In a brick-built mini quadcopter this piece fixes one motor to the end of a beam; 80,000 are needed a year, for indoor use. With zero on the rotor axis at the height of the beam's top face, the beam runs toward −Y from Y = −7.3 and takes 4.8 mm snap pins with 5.8 × 1.5 mm half-sunk collars at Y = −11 and −19, the motor can is 8.5 mm across and stands from Z = −4.5 to 15.5 with a 1.5 mm lead leaving its bottom, and a propeller guard's 0.9 mm thick foot rests at Z = 7.8 and must snap on by its four slots, 2.4 × 1.6 mm, at X = ±6.85, Y = ±2.7. The rotor lifts with 0.3 N and twists the can with up to 4 mN·m, and a pupil must be able to push the motor in and lay its attached lead in place.

The motor starts below the beam's top, so I hang a 10.8 mm sleeve 5.6 mm under the arm; it passes the beam's end with 1.9 mm to spare. A 1.1 mm ledge carries the can, with a 6.4 mm hole for the wires.

Six ribs at 8.41 mm grip the 8.5 mm can. They must hold 4 / 4.25 = 0.9 N at its surface. A slit down the sleeve lets it spring open, and at 1.8 mm or more it also lets the 1.5 mm lead in from the side, with no need to thread a plug.

The arm is a standard 7.8 mm beam with two pin holes. Four hooks with 0.5 mm barbs rise through the guard's slots and catch 0.1 mm above its foot, which rests on a cross rib.

I mould it in ABS, stiff enough for the arm and springy enough for the hooks. The parting lies at the arm's underside. The hooks' flanks lean 3°, because the mould's halves shut on each other there.

The part in build123d (millimetres):

```python
"""Motor holder."""

import functools
import math
from build123d import *

DRAFT, BRICK_DRAFT = 1, 0.6
SHUT_DRAFT = 3  # on edges along which the mould's halves shut on each other
UP = (Align.CENTER, Align.CENTER, Align.MIN)
DOWN = (Align.CENTER, Align.CENTER, Align.MAX)
PITCH = 8
BEAM_W, BEAM_H = 7.4, 7.8
HOLE_D, CBORE_H = 4.85, 0.8
CBORE_D = 6  # 6.2 leaves a rim that won't fill
RELIEF_W, RELIEF_R, RELIEF_CORNER = 5.2, 3.45, 0.4
RELIEF_WEB = 1
ROTOR_Y = 43
CAN_D = 8.5
HOLDER_HOLE = ROTOR_Y - 4 * PITCH
SLEEVE_D, SLEEVE_DROP, LEDGE_T, LEAD_HOLE = 10.8, 5.6, 1.1, 6.4
BORE_D, SEAT_D, SEAT_RIBS, SEAT_RIB_W = 8.55, 8.41, 6, 0.8  # straight ribs centre the can and take its torque
SLIT_W = 1.8  # the slit sleeve springs open on the can, and the lead is laid in through the slit
HOOK_X0, HOOK_X1, HOOK_Y, HOOK_T = 5.8, 7.9, 2, 1
HOOK_BARB, HOOK_HEAD, HOOK_FOOT = 0.5, 1.2, 2
REST_X, REST_T = 8.6, 1.1  # cross rib under the guard's foot
CAGE_T = 0.9
EAR_X = 10
EAR_W = 8.4
CATCH_PLAY = 0.1
HOOK_CATCH = BEAM_H + CAGE_T + CATCH_PLAY


def lean(height, angle=DRAFT):
    return height * math.tan(math.radians(angle))


def relief():
    """The waisted pocket between two pin holes that lie along X."""
    with BuildSketch() as pocket:
        Rectangle(PITCH / 2 + 0.2, RELIEF_W)
        with GridLocations(PITCH, 0, 2, 1):
            Circle(RELIEF_R, mode=Mode.SUBTRACT)
        fillet(pocket.vertices(), RELIEF_CORNER)
    return pocket.sketch


def half_hole():
    """Half of the standard pin hole, from its waist at z = 0 up to its counterbore."""
    floor = BEAM_H / 2 - CBORE_H
    with BuildPart() as hole:
        Cone(HOLE_D / 2, HOLE_D / 2 + lean(floor, BRICK_DRAFT), floor, align=UP)
        with Locations((0, 0, floor)):
            Cone(CBORE_D / 2 - lean(CBORE_H), CBORE_D / 2, CBORE_H, align=UP)
    return hole.part


@functools.cache
def pin_hole():
    return half_hole() + mirror(half_hole(), Plane.XY)


def holder_bore():
    """The seat of the 8.5 mm motor can: a drafted bore with ribs that ramp in, and the slit on its +Y side."""
    floor, top = LEDGE_T - SLEEVE_DROP, BEAM_H
    mouth = BORE_D / 2 + lean(top - floor, BRICK_DRAFT)
    with BuildPart() as rib:
        with BuildSketch(Plane.XZ):
            Polygon((SEAT_D / 2, floor), (mouth + 1, floor), (mouth + 1, top), (mouth + 0.3, top), (SEAT_D / 2, top - 2), align=None)
        extrude(amount=SEAT_RIB_W / 2, both=True)
    with BuildPart() as bore:
        with BuildSketch(Plane.XZ):
            Polygon((0, floor), (BORE_D / 2, floor), (mouth, top - 0.4), (mouth + 0.2, top), (0, top), align=None)
        revolve(axis=Axis.Z)
        with PolarLocations(0, SEAT_RIBS):
            add(rib.part, mode=Mode.SUBTRACT)
        with BuildSketch(Plane.XY.offset(-SLEEVE_DROP)):
            Rectangle(SLIT_W, SLEEVE_D / 2 + 1, align=(Align.CENTER, Align.MIN))
        extrude(amount=SLEEVE_DROP, taper=-SHUT_DRAFT)
        with BuildSketch():
            Rectangle(SLIT_W + 2 * lean(SLEEVE_DROP, SHUT_DRAFT), SLEEVE_D / 2 + 1, align=(Align.CENTER, Align.MIN))
        extrude(amount=top, taper=-BRICK_DRAFT)
    return bore.part


def holder_pocket():
    """The arm is cored from below, between the sleeve and the first hole."""
    with BuildPart() as pocket:
        with BuildSketch() as plan:
            with Locations((0, -(HOLDER_HOLE + SLEEVE_D / 2) / 2 + 1)):
                Rectangle(RELIEF_W, HOLDER_HOLE - SLEEVE_D / 2)
            Circle(SLEEVE_D / 2 + 0.05, mode=Mode.SUBTRACT)
            with Locations((0, -HOLDER_HOLE)):
                Circle(RELIEF_R + 0.2, mode=Mode.SUBTRACT)
            fillet(plan.vertices(), RELIEF_CORNER)
        extrude(amount=BEAM_H - RELIEF_WEB, taper=BRICK_DRAFT)
    return pocket.part


def hook_flanks(z):
    """The inner and the outer edge of a hook at the height z; it widens from its barb down to its foot."""
    spread = lean(HOOK_CATCH - z, SHUT_DRAFT)
    return (HOOK_X0 - spread, z), (HOOK_X1 + spread, z)


def holder_hook():
    """One of the four hooks that catch the propeller guard, on a foot that joins the sleeve."""
    catch = HOOK_CATCH
    top, slant = catch + HOOK_HEAD, lean(catch, BRICK_DRAFT)
    with BuildPart() as hook:
        with BuildSketch(Plane.YZ):
            Polygon((HOOK_Y + slant, 0), (HOOK_Y + HOOK_T + 2 * slant, 0), (HOOK_Y + HOOK_T, top), (HOOK_Y + 0.3, top),
                    (HOOK_Y - HOOK_BARB, catch + 0.2), (HOOK_Y - HOOK_BARB, catch), (HOOK_Y, catch), align=None)
        extrude(amount=EAR_X)
        with BuildSketch(Plane.XZ):
            Polygon((CAN_D / 2, 0), hook_flanks(0)[1], *reversed(hook_flanks(top)), hook_flanks(HOOK_FOOT)[0], (CAN_D / 2, HOOK_FOOT), align=None)
        extrude(amount=-EAR_W, mode=Mode.INTERSECT)
    return hook.part


hole, bore, underside, hook = pin_hole(), holder_bore(), holder_pocket(), holder_hook()
hooks = [hook, mirror(hook, Plane.XZ), mirror(hook, Plane.YZ), hook.rotate(Axis.Z, 180)]
with BuildPart() as holder:
    Cone(SLEEVE_D / 2, SLEEVE_D / 2 - lean(BEAM_H, BRICK_DRAFT), BEAM_H, align=UP)
    Cone(SLEEVE_D / 2 - lean(SLEEVE_DROP, BRICK_DRAFT), SLEEVE_D / 2, SLEEVE_DROP, align=DOWN)
    with BuildSketch():
        with Locations((0, -(HOLDER_HOLE + PITCH) / 2)):
            SlotCenterToCenter(HOLDER_HOLE + PITCH, BEAM_W, rotation=90)
    extrude(amount=BEAM_H, taper=BRICK_DRAFT)
    with BuildSketch():  # the cross rib that the guard's foot rests on
        Rectangle(2 * REST_X, REST_T + 2 * lean(BEAM_H, BRICK_DRAFT))
    extrude(amount=BEAM_H, taper=BRICK_DRAFT)
    add(hooks)
    add(bore, mode=Mode.SUBTRACT)
    Cylinder(LEAD_HOLE / 2, SLEEVE_DROP, align=DOWN, mode=Mode.SUBTRACT)
    with Locations((0, -HOLDER_HOLE, BEAM_H / 2), (0, -HOLDER_HOLE - PITCH, BEAM_H / 2)):
        add(hole, mode=Mode.SUBTRACT)
    pocket = Pos(0, -HOLDER_HOLE - PITCH / 2, BEAM_H) * Rot(0, 0, 90) * relief()
    extrude(pocket, amount=-(BEAM_H - CBORE_H - RELIEF_WEB), taper=BRICK_DRAFT, mode=Mode.SUBTRACT)
    add(underside, mode=Mode.SUBTRACT)

result = holder.part
```
